- Job: hinge shaft under the heel end of a hi-hat pedal's footboard. It turns with the board.
- Datum: the hinge axis, and the middle of the board's width.
- Bearings: two polymer bushes, 8 mm bore (0.02 to 0.08 mm over), 10 mm outside, 7 mm long. Their inner faces are 36.5 mm either side of the middle. They sit in upright cheeks whose outer faces are at 45 mm; nothing may stand out past these.
- Footboard: 8 mm thick, its flat underside 4.5 mm above the axis. Two M5 x 16 countersunk screws come down through it, 18.5 mm either side of the middle.
- Below: a baseplate, 10 mm under the axis.
- Load: a player's 800 N on the heel, shared by both bushes. The board swings about 7 degrees at each stroke.
- Sweat and floor dirt.
- 400 a year.

The shaft must carry 800 N, give the board a flat seat and never jam between the cheeks. I take 15 mm bright bar in stainless steel 303, which stands sweat, and passivate it. The middle 62 mm keeps the bar's own surface, so only the ends are turned.

If the whole load came on the middle, it would bend the shaft with 400 N x 40 mm / 230 mm³ = 70 MPa, which 303 takes easily. A flat milled 4.5 mm above the axis seats the board. Two M5 holes go right through the 12 mm left there, so the screws' 8 mm find full thread.

Outside the middle, an 11 mm neck ends 0.2 mm short of each bush. That end float keeps the cheeks from pinching the shaft. The journals are 7.98 mm and run 0.5 mm past the bushes, to 44 mm from the middle, so the bushes bear over their full length: 400 / (8 x 7) = 7 MPa.

CAD program (OpenSCAD, mm):

```openscad
// Heel shaft, drawn on end: the hinge axis is z, the middle of the board's width is z = 0, and +y is up, towards the board.

$fn = 96;

PLAY = 0.2;
JOURNAL = 0.02; // off a turned pin; the polymer bushes are E10 once pressed in, 0.02 to 0.08 over size
EDGE = 0.5;
HEEL_BUSH = [8, 10];
HEEL_BUSH_L = 7;
HEEL_SCREWS = [-18.5, 18.5];
SHAFT_D = 15;
SHAFT_L = 62;
SHAFT_FLAT = 4.5;
SHAFT_NECK_D = 11;
CHEEK_X = 37;
CHEEK_SEAT = 6.5;
HEEL_BUSH_X = CHEEK_X + CHEEK_SEAT - HEEL_BUSH_L;

d = HEEL_BUSH[0] - JOURNAL;
end = CHEEK_X + CHEEK_SEAT + EDGE;

module flat() {
    translate([-SHAFT_D, SHAFT_FLAT, -1.5 * end])
        cube([2 * SHAFT_D, SHAFT_D, 3 * end]);
}

module screws() {
    for (z = HEEL_SCREWS)
        translate([0, 0, z])
            rotate([90, 0, 0])
                cylinder(d = 5, h = 2 * SHAFT_D, center = true);
}

module journals() {
    hull() {
        cylinder(d = d, h = 2 * (end - EDGE), center = true);
        cylinder(d = d - 2 * EDGE, h = 2 * end, center = true);
    }
}

difference() {
    union() {
        cylinder(d = SHAFT_D, h = SHAFT_L, center = true);
        cylinder(d = SHAFT_NECK_D, h = 2 * (HEEL_BUSH_X - PLAY), center = true); // end float, so that the cheeks can't pinch the shaft
        journals();
    }
    flat();
    screws();
}
```
